This part closes the driven end of a robot vacuum's brush roller and takes the torque from the gearbox.
- Datum: the end face of the roller core, z positive outward.
- Core: ABS tube, 24 mm outside. Its bore is 17.4 mm at the mouth and narrows by 0.6 degrees a side. The joint is permanent.
- Drive shaft: an 8 mm journal ends at z = 1.5. From there a hexagon, 6.6 mm across flats, keeps its full size to z = -0.5, then tapers at 11 degrees a side to its tip at z = -4.
- Hair seal: a fixed felt ring round the journal, 14 mm outside, with its face at z = 1.2.
- The owner pulls the other end of the roller down first, so this end must tilt off the hexagon.
- 1,300 rpm, one way; 0.13 N m at a jam.
- Hair, grit and an occasional rinse.
- Quantity: 100,000 a year.

Torque has to pass through a joint that the owner takes apart by tilting. A plain hexagonal socket does this: 6.82 mm across flats at its mouth leaves 0.22 mm of play, and the shaft's taper gives the angle. At 0.13 N m each of the six corners presses on its flat with about 13 N, as the lever is only the 1.7 mm from the flat's middle. The flats meet at about 3.5 degrees, so a corner that beds in by 0.02 mm bears on some 0.3 mm by the 1.5 mm of full-size hexagon in the socket. That makes about 28 MPa, which ABS, with a yield point near 40 MPa, bears. ABS also bonds well to the core.

The socket is 6.8 mm deep and closed at its end, so the shaft's tip has 1.8 mm to spare and no dust enters the core. The flange is 1 mm thick outside the core's end and stays 0.5 mm clear of the journal and 0.2 mm clear of the felt ring.

A 7 mm spigot centres the part in the bore with 0.04 mm a side for adhesive. Between spigot and socket the moulding is cored out by a ring-shaped groove. Walls then stay between about 1 and 2 mm, and the spigot does not sink out of round.

The part in build123d (millimetres):

```python
"""Roller coupling."""

from math import cos, radians, sin, sqrt, tan
from build123d import *

DRAFT = 0.6
CORE_R = 12
ROLLER_HALF = 80.5
CUT = Mode.SUBTRACT
MID = [(0, 0)]


def polar(r, angle, centre=(0, 0)):
    return centre[0] + r * cos(radians(angle)), centre[1] + r * sin(radians(angle))


def outline(*corners):
    """A closed sketch through corners (x, y) or (x, y, fillet radius)."""
    area = sum(a[0] * b[1] - a[1] * b[0] for a, b in zip(corners, corners[1:] + corners[:1]))
    with BuildSketch(mode=Mode.PRIVATE) as sketch:
        Polygon(*[c[:2] for c in (corners if area > 0 else corners[::-1])], align=None)
        for x, y, r in (c for c in corners if len(c) > 2 and c[2]):
            fillet(sketch.vertices().sort_by_distance((x, y, 0))[0], r)
    return sketch.sketch


def hexagon(flats, at=(0, 0)):
    return outline(*[polar(flats / sqrt(3), 60 * k, at) for k in range(6)])


def drafted(sketch, z0, z1, taper=DRAFT, on=Plane.XY):
    """The solid of a sketch, true to size at z0 and narrowing toward z1 by the draft; faces up to 3 high go without the usual one."""
    way = 1 if z1 > z0 else -1
    solids = []
    for face in sketch.faces():
        solid = Solid.extrude(face.moved(Location((0, 0, z0))), (0, 0, z1 - z0))
        if taper > DRAFT or taper and abs(z1 - z0) > 3:
            sides = [f for f in solid.faces() if abs(f.normal_at().Z) < 0.5]
            solid = solid.draft(sides, Plane((0, 0, z0), z_dir=(0, 0, way)), taper)
        solids.append(solid.moved(on.location))
    return solids


def prism(sketches, z0, z1, taper=DRAFT, on=Plane.XY, mode=Mode.ADD):
    """Drafted extrusion of one sketch or several."""
    add([s for sketch in (sketches if isinstance(sketches, list) else [sketches]) for s in drafted(sketch, z0, z1, taper, on)], mode=mode)


def spun(profile, start=0, sweep=360):
    """The solid of a profile (r, z) revolved about z, from one bearing through an angle."""
    face = (profile if hasattr(profile, "faces") else outline(*profile)).face().moved(Plane.XZ.location)
    return Solid.revolve(face, sweep, Axis.Z).rotate(Axis.Z, start - 90)


def turned(profile, start=45, sweep=360, at=MID, on=Plane.XY, mode=Mode.ADD):
    solid = spun(profile, start, sweep)
    add([solid.moved(on.location * Location((*p, 0))) for p in at], mode=mode)


def lean(height):
    """How far a drafted wall leans over this height."""
    return height * tan(radians(DRAFT))


ROLLER_HEX = 6.6
CORE_BORE = 16.6
CORE_MOUTH = CORE_BORE / 2 + lean(ROLLER_HALF / 2)


def roller_end(hub):
    """A flanged spigot with a hub; z = 0 at the core's end, +z outward."""
    turned([(0, 1), (CORE_R + 0.6, 1), (CORE_R + 0.6, 0), (CORE_MOUTH - 0.04, 0), (CORE_MOUTH - 0.11, -6.5), (CORE_MOUTH - 0.5, -7), (CORE_MOUTH - 1.4, -7), (CORE_MOUTH - 1.6, -0.8), (hub, -0.8), (hub - 0.1, -7), (0, -7)])


with BuildPart() as coupling:
    roller_end(5.4)
    prism(hexagon(ROLLER_HEX + 0.22), 1, -5.8, mode=CUT)

result = coupling.part
```
